Two of these blades form a drone rotor that turns anticlockwise seen from above. Each swings on a shoulder screw set in the motor's flat top, 5 mm from the shaft; the shoulder is 2.7 mm across and 3.9 mm long, under a head 3.9 mm across and 1 mm high. The blade must stay free when the screw is tight, fold by hand, and straighten by spin. Neighbouring shafts are 144 mm apart, so a tip may reach at most 65 mm from its hinge. Each blade lifts 0.28 N at 7,800 rpm in hover and 0.65 N at 12,000 rpm at full throttle, and hover should cost as little power as possible. Blades hit grass and twigs. The yearly need is 200,000.

Low hover power asks for a long blade, and grass strikes for a tough one. I mould it in nylon (PA6), which bends where ABS would crack.

The tip lies 58.6 mm from the hinge, for a rotor of 127 mm. The chord grows to 16.5 mm at 22 mm out, which is 15.4 mm seen from above, and then tapers. Pitch falls from 21 degrees there to 9 at the tip, where the air passes fastest. Thickness falls from 1.8 to 0.85 mm, and the edges stay 0.65 mm thick so that the mould fills.

The root is a 6 mm eye with a 2.85 mm hole. Between motor and screw head it is 3.7 mm thick, 0.2 mm less than the shoulder, so it stays free. The head sinks into a recess.

Beyond its eye the blade weighs about 0.75 g, centred 34 mm from the shaft. At 12,000 rpm that pulls with 40 N, or about 6 MPa on the 7 mm² neck. Thrust adds about 14 MPa in bending.

The part in CadQuery (millimetres):

```python
"""Blade A."""

import math
import cadquery as cq

ROOT_D = 6
ROOT_H = 4.9
ROOT_PLAY = 0.1
SHOULDER_D = 2.7
SHOULDER_L = 3.9
SCREW_HEAD_D = 3.9
BLADE = [(1.6, 1.9, -1.9, 12, 1.8), (4, 3.1, -2.9, 15, 1.65), (8, 5, -4.6, 18, 1.45), (14, 6.8, -6.4, 20, 1.3), (22, 7.8, -7.6, 21, 1.2), (31, 7.6, -7.5, 17, 1.1),
         (40, 6.7, -6.6, 13, 1.05), (48, 5.4, -5.3, 11, 1), (54, 4.1, -3.8, 10, 0.95), (57.3, 2.9, -2.4, 9, 0.9), (58.6, 1.9, -1.2, 9, 0.85)]
BLADE_Z = 2.7
BLADE_EDGE = 0.65  # thick enough to fill


def slope(degrees):
    return math.tan(math.radians(degrees))


def turned(profile):
    """A profile of (radius, height), turned about z."""
    return cq.Workplane("XZ").polyline(profile).close().revolve(360, (0, 0, 0), (0, 1, 0))


def even(rows, count):
    """Rows at even steps, on curves that pass through the given ones and never overshoot them."""
    steps = [math.hypot((b[0] - a[0]) / 2, max(abs(v - u) for u, v in zip(a[1:], b[1:]))) for a, b in zip(rows, rows[1:])]
    rates = [[(v - u) / h for u, v in zip(a, b)] for a, b, h in zip(rows, rows[1:], steps)]
    slopes = [rates[0], *([2 * p * q / (p + q) if p * q > 0 else 0 for p, q in zip(a, b)] for a, b in zip(rates, rates[1:])), rates[-1]]
    out = []
    for i in range(count):
        s, k = i * sum(steps) / (count - 1), 0
        while k < len(steps) - 1 and s > steps[k]:
            s, k = s - steps[k], k + 1
        t, h = s / steps[k], steps[k]
        out.append([(1 + 2 * t) * (1 - t) ** 2 * a + t * (1 - t) ** 2 * h * p + t * t * (3 - 2 * t) * b + t * t * (t - 1) * h * q
                    for a, b, p, q in zip(rows[k], rows[k + 1], slopes[k], slopes[k + 1])])
    return out


def camber(row, s):
    """The point of a section's middle line at s, from 0 at the trailing to 1 at the leading edge."""
    x, lead, trail, pitch, _ = row
    y = trail + (lead - trail) * s
    return cq.Vector(x, y, BLADE_Z + y * slope(pitch) + 0.045 * (lead - trail) * (4 * s * (1 - s) - 0.5))


def aerofoil(row):
    places = (0, 0.1, 0.3, 0.5, 0.7, 0.88, 1)
    half = [(BLADE_EDGE + (row[4] - BLADE_EDGE) * f) / 2 for f in (0, 0.4, 0.82, 1, 1, 0.72, 0)]
    top, bottom = ([camber(row, s) + cq.Vector(0, 0, h * way) for s, h in zip(places, half)] for way in (1, -1))
    return cq.Wire.assembleEdges([
        cq.Edge.makeSpline(top, parameters=places),
        cq.Edge.makeLine(top[-1], bottom[-1]),
        cq.Edge.makeSpline(bottom, parameters=places),
        cq.Edge.makeLine(bottom[0], top[0]),
    ])


def make_blade_ccw():
    blade = cq.Workplane(obj=cq.Solid.makeLoft([aerofoil(row) for row in even(BLADE, 20)]))
    root = turned([(0, ROOT_PLAY), (ROOT_D / 2 - 0.04, ROOT_PLAY), (ROOT_D / 2, BLADE_Z), (ROOT_D / 2 - 0.04, ROOT_H), (0, ROOT_H)])
    root = root.edges(">Z").fillet(0.3)

    # stepped bore for the screw's shoulder and head, the head's part widening upward
    shoulder_r = (SHOULDER_D + 0.15) / 2
    head_r = (SCREW_HEAD_D + 0.3) / 2
    seat, top = SHOULDER_L - ROOT_PLAY, ROOT_H + 1
    bore = turned([(0, 0), (shoulder_r, 0), (shoulder_r, seat), (head_r, seat), (head_r + slope(1) * (top - seat), top), (0, top)])
    return blade.union(root).cut(bore)


result = make_blade_ccw()
```
